- Drives a gantry or lift along its rack at up to 1.55 m/s.
- Rack: module 5, straight teeth, 20° pressure angle, 50 mm wide; pitch line 50 mm from the shaft axis.
- Shaft: 45.04 mm, ground, with a 14 × 9 × 40 key standing 3.5 mm proud. The shaft end is level with the rack's upper edge.
- Below, the pinion rests on a collar 68 mm across, level with the rack's lower edge.
- Push: 8.6 kN peak in both directions, 3.2 kN continuous.
- Open to dust and coolant; the rack is greased.
- A worn pinion is replaced on site. New drives need 400 a year.

A 50 mm pitch radius with module 5 means 20 teeth and 110 mm over the tips. The face is 50 mm wide, like the rack.

The peak push gives 8,600 / (50 × 5) = 34 MPa, or about 155 MPa at the tooth root with a form factor of 4.5. Contact pressure is near 620 MPa. Soft steel would wear at that pressure, but a case-hardening steel isn't needed: C45, hobbed and then induction-hardened, is enough.

The bore is ground to 45 mm, so the warmed pinion shrinks on with 0.04 mm. At a friction of 0.1 that grips about 1 kNm, against 430 Nm needed, and stops the key from working loose under reversals. Above the broached keyway 17 mm of steel remains to the tooth root. The tooth tips are chamfered at both ends, and so is the bore, which helps it start on the shaft.

The model, in build123d:

```python
"""Rack pinion."""

from math import acos, atan, cos, hypot, pi, radians, sin, tan
from build123d import *

EDGE = 0.5
PINION_MODULE = 5
PINION_TEETH = 20
PINION_W = 50
PINION_BORE = 45
PINION_BACKLASH = 0.1
PINION_D = PINION_MODULE * (PINION_TEETH + 2)
HOB_NOSE = 0.2  # modules
PINION_KEY = (14, 9, 40, 5.5, 3.8)  # DIN 6885: width, height, length, depth in the shaft and in the hub


def contour(steps, inside=False, edge=EDGE, blind=None):
    """Points (r, z) along a stepped shaft or bore, with a lead-in on each corner that stands out. blind: the closed end, 0 or -1."""
    way, points = -1 if inside else 1, []
    for k, (d, z0, z1) in enumerate(steps):
        for z, other, along, end in ((z0, k - 1, 1, 0), (z1, k + 1, -1, -1)):
            rise = way * (d - steps[other][0]) / 2 if 0 <= other < len(steps) else 0 if blind == end else 2 * edge
            c = min(edge, rise / 2)
            points += [(d / 2 - way * c, z), (d / 2, z + along * c)][::along] if c > 0 else [(d / 2, z)]
    return points


def half_section(points):
    with BuildSketch(Plane.XZ) as sketch:
        with BuildLine():
            Polyline(*points, close=True)
        make_face()
    return sketch.sketch


def to_axis(points):
    return half_section([(0, points[0][1]), *points, (0, points[-1][1])])


def bore(steps, edge=EDGE, blind=None):
    revolve(to_axis(contour(steps, True, edge, blind)), Axis.Z, mode=Mode.SUBTRACT)


def keyway(key, shaft):
    with BuildSketch() as sketch:
        Rectangle(shaft / 2 + key[4], key[0], align=(Align.MIN, Align.CENTER))
    return sketch.sketch


def gear_outline(module, teeth, backlash, shift=0, helix=0):
    """Involute teeth of 20 degrees with the hob's root fillet, seen along the axis, with a tooth on +x."""
    pressure = atan(tan(radians(20)) / cos(radians(helix)))
    pitch_r = module * teeth / (2 * cos(radians(helix)))
    base_r, tip_r, nose = pitch_r * cos(pressure), pitch_r + module * (shift + 1), HOB_NOSE * module
    half_tooth = (pi / 2 + 2 * shift * tan(radians(20))) / teeth - backlash / (2 * pitch_r)
    depth = module * (1.25 - shift) - nose
    flank = []  # radius, and angle from the tooth's middle
    for slope in (pi / 2, 1.1, 0.75, 0.5, pressure):
        across, height = depth / tan(slope) + nose * cos(slope), pitch_r - depth - nose * sin(slope)
        flank.append((hypot(across, height), half_tooth + (depth * tan(pressure) + nose / cos(pressure) + depth / tan(slope)) / pitch_r - atan(across / height)))
    start = flank[-1][0]
    for k in range(1, 7):
        r = start + (tip_r - start) * (k / 6) ** 1.3
        flank.append((r, half_tooth + tan(pressure) - pressure - tan(acos(base_r / r)) + acos(base_r / r)))

    def point(r, angle, tooth):
        return r * cos(2 * pi * tooth / teeth + angle), r * sin(2 * pi * tooth / teeth + angle)

    (root_r, root_angle), (_, tip_angle) = flank[0], flank[-1]
    with BuildSketch() as sketch:
        with BuildLine():
            for tooth in range(teeth):
                for side in (-1, 1):
                    Spline([point(r, side * angle, tooth) for r, angle in flank])
                ThreePointArc(*[point(tip_r, side * tip_angle, tooth) for side in (-1, 0, 1)])
                ThreePointArc(point(root_r, root_angle, tooth), point(root_r, 0, tooth + 0.5), point(root_r, -root_angle, tooth + 1))
        make_face()
    return sketch.sketch


with BuildPart() as pinion:
    extrude(Rot(0, 0, 180 / PINION_TEETH) * gear_outline(PINION_MODULE, PINION_TEETH, PINION_BACKLASH), PINION_W)
    for z, way in ((0, 1), (PINION_W, -1)):
        revolve(half_section([(PINION_D / 2 - 1, z), (PINION_D / 2 + 1, z), (PINION_D / 2 + 1, z + 2 * way)]), Axis.Z, mode=Mode.SUBTRACT)
    bore([(PINION_BORE, 0, PINION_W)], edge=1)
    extrude(keyway(PINION_KEY, PINION_BORE), PINION_W, mode=Mode.SUBTRACT)

result = pinion.part
```
